Three shafts run one inside another through a robot's forearm. This gear drives the middle one, a tube, and must also locate the innermost shaft, which turns at its own speed.

From the gear's rear face, forward, in mm:
- Pinion: 42 teeth, module 2, 20°, 96 away, its teeth from −1 to 17.
- Tube: 30 outside, starting at 18.5; key 6 wide and 16 long, standing 1.5 proud, centred at 30.
- Innermost shaft: carries a 6203 bearing (17 × 40 × 12) from 4 to 16, which slides in from the rear, already on its shaft.
- The next bearing's inner ring on the tube begins at 39.
- From 34 on, everything lies inside a 48 bore.
- 36 N m peak, 2,300 rpm, grease.
- 300 a year.

With a 42-tooth pinion 96 mm away, this gear has 54 teeth. I use its wide body as a bearing housing: a 40.02 mm seat holds the 6203 inside the 16 mm tooth width, against a shoulder, with a groove for a circlip behind it. The bearing slides in and is held by retaining compound.

Ahead of that the bore narrows to 29.96 mm, 0.04 under the tube, and is pressed on. A key backs up the press: 36 N m at 15 mm radius is 2.4 kN, or 160 MPa on the key's flat side if the press gave nothing.

The hub is 52 mm across just ahead of the bearing's shoulder and tapers to 40 mm, so it enters the 48 mm bore. It ends at 39 mm, against the next bearing's inner ring.

The steel is 16MnCr5, hobbed and case-hardened, for hard teeth over a tough core.

CAD program (FreeCAD, mm):

```python
"""J5 gear."""

import math
import FreeCAD as App
import Part
from FreeCAD import Vector


def polar(radius, angle):
    return Vector(radius * math.cos(math.radians(angle)), radius * math.sin(math.radians(angle)), 0)


SLIDING = 0.02  # on a bore, G6, that a bearing enters when it is already on its shaft
GEAR_TIGHT = 0.04  # off the bore of a gear that is pressed on
B6203_OUTSIDE, B6203_WIDTH = 40, 12
MODULE, TEETH = 2, 54
BACKLASH = 0.06
KEY_WIDTH, KEY_HEIGHT, KEY_SUNK = 6, 4, 2.5
BORE_CLIPS = {26: (23.4, 1.2, 26.8), 40: (34.7, 1.75, 42.5), 55: (48, 2, 58), 72: (63, 2.5, 75), 75: (65, 2.5, 78)}  # snap ring SB26 and DIN 472, by bore: inside, thickness, groove
J5_WHEEL_Y, WIDTH, LENGTH, BORE, HUB = 161, 16, 39, 30, 40
J6_WHEEL_Y, J6_WHEEL_LENGTH = 142, 23
J6_BEARING_Y = J6_WHEEL_Y + J6_WHEEL_LENGTH
J6_COLLAR_Y = J6_BEARING_Y + B6203_WIDTH
J6_COLLAR = (22, 2)  # the J6 gear's screw clamps gear and inner ring against it
J5_SHAFT_Y = J6_COLLAR_Y + J6_COLLAR[1] + 0.5


def turned(profile):
    """Revolves (radius, height) about the z axis."""
    points = [Vector(r, 0, z) for r, z in profile]
    section = Part.Face(Part.makePolygon(points + points[:1]))
    return section.revolve(Vector(0, 0, 0), Vector(0, 0, 1), 360)


def groove(r, floor, z, width):
    return (r, z - 0.05), (floor, z - 0.05), (floor, z + width + 0.05), (r, z + width + 0.05)


def bearing_seat(outside, width, z):
    """A bore from its circlip's groove to the shoulder, for a bearing that starts at z."""
    r, (_, clip, floor) = (outside + SLIDING) / 2, BORE_CLIPS[outside]
    return (*groove(r, floor / 2, z - clip, clip), (r, z + width))


def carrying_gear(over=0):
    """It is pressed and keyed on its tube, and holds the bearing of the shaft within, which slides in with retaining compound."""
    r, bore = B6203_OUTSIDE / 2, (BORE - GEAR_TIGHT) / 2
    z, tube = J6_BEARING_Y - J5_WHEEL_Y, J5_SHAFT_Y - J5_WHEEL_Y
    seat = r + SLIDING / 2
    tip = MODULE * (TEETH + 2) / 2 + over
    hub = ((r + 6, WIDTH), (r + 6, tube + 2), (HUB / 2, tube + 8), (HUB / 2, LENGTH - 1), (HUB / 2 - 1, LENGTH))
    inside = (
        (seat + 0.5, 0), (seat, 0.5),
        *bearing_seat(B6203_OUTSIDE, B6203_WIDTH, z),
        (r - 2.5, z + B6203_WIDTH), (r - 2.5, tube),
        (bore, tube), (bore, LENGTH - 0.5), (bore + 0.5, LENGTH),
    )
    return turned([(tip, 0), (tip, WIDTH), *hub, *reversed(inside)])


def gap_half_angle(module, teeth, radius, pressure, backlash):
    """Half the angle between two involute teeth at a radius, in degrees."""
    pitch_r = module * teeth / 2

    def involute(r):
        a = math.acos(min(1, pitch_r * math.cos(math.radians(pressure)) / r))
        return math.tan(a) - a

    return math.degrees(math.pi / (2 * teeth) + backlash / (2 * pitch_r) - involute(pitch_r) + involute(radius))


def flank(module, teeth):
    """Radius and half gap angle at a flank's root, at the foot and middle of its involute, and at its tip."""
    pitch_r = module * teeth / 2
    root, tip = pitch_r - 1.25 * module, pitch_r + module
    foot = max(pitch_r * math.cos(math.radians(20)), root + 0.25 * module)
    return [(r, gap_half_angle(module, teeth, r, 20, BACKLASH * module)) for r in (root, foot, 0.55 * foot + 0.45 * tip, tip)]


def toothed(side, teeth):
    """A wheel with its first tooth on +x; the last three places of its flank lie on an arc."""
    step, edges = 360 / teeth, []
    for k in range(teeth):
        rise, fall = ([polar(r, k * step + way * (step / 2 - a)) for r, a in side] for way in (-1, 1))
        following = polar(side[0][0], (k + 0.5) * step + side[0][1])
        edges += [
            Part.makeLine(rise[0], rise[1]),
            Part.Arc(rise[1], rise[2], rise[3]).toShape(),
            Part.makeLine(rise[3], fall[3]),
            Part.Arc(fall[3], fall[2], fall[1]).toShape(),
            Part.makeLine(fall[1], fall[0]),
            Part.makeLine(fall[0], following),
        ]
    return Part.Face(Part.Wire(edges))


def keyway_top(bore):
    return bore / 2 + KEY_HEIGHT - KEY_SUNK + 0.3


part = carrying_gear(1)
part = part.common(toothed(flank(MODULE, TEETH), TEETH).extrude(Vector(0, 0, LENGTH)))
keyway = Part.makeBox(keyway_top(BORE - GEAR_TIGHT), KEY_WIDTH, LENGTH, Vector(0, -KEY_WIDTH / 2, 0))

result = part.cut(keyway)
Part.show(result)
```
